Each end of a powered wheelchair stands on a U-shaped frame of 17.46 mm square tube. This part ties the lower rail to an upright leg, so that the frame can't lean sideways.

- It is held by one 5 mm rivet at each end, on the flat outer face of the tubes.
- Measured from the middle of the rail, one rivet is 110 mm out on the rail's centre line. The other is 250 mm out and 122 mm up, on the leg's centre line. The frames lean, by 13 degrees at the front and 29 at the rear, and the 122 mm is measured along the leg.
- With a 100 kg rider and the chair standing across a 6 degree slope, it sees about 90 N along its length, as push or pull.
- Its ends shouldn't stick out past the tubes' sides, where they could catch clothing.
- Indoor use, with splashes.
- 20 are needed a year.

The two rivets lie 140 mm apart sideways and 122 mm along the leg, so the part is a straight strip with holes at 185.7 mm centres. Laser-cut 5052-H32 sheet suits it: no bend, no tool, and it stands splashes.

Push decides the thickness, because a thin strip buckles long before it tears. At 15 x 2.28 mm the strip buckles at about π² x 70,000 x 14.8 / 185.7² = 297 N, over three times the 90 N. In pull, the 22 mm² left beside a hole sees only 4 MPa.

The 15 mm width stays inside the 17.46 mm tube. The ends are full half-circles round the rivets, which leaves 4.9 mm of metal beside each 5.2 mm hole and no corner to catch on.

The model, in build123d:

```python
"""Brace. The origin is at the rail's rivet, on the tube's face; x runs along the strip to the leg's rivet."""

from math import hypot
from build123d import *

STRIP = 2.28
RIVET_HOLE = 5.2
LEG_X = 250
BRACE_S = 122
BRACE_X = 110
BRACE_W = 15
BRACE_L = hypot(LEG_X - BRACE_X, BRACE_S)
width = BRACE_W
holes = (0, BRACE_L)
d = RIVET_HOLE

with BuildPart() as link:
    with BuildSketch():
        with Locations(((holes[0] + holes[-1]) / 2, 0)):
            SlotCenterToCenter(holes[-1] - holes[0], width)
        with Locations([(x, 0) for x in holes]):
            Circle(d / 2, mode=Mode.SUBTRACT)
    extrude(amount=STRIP)

result = link.part
```
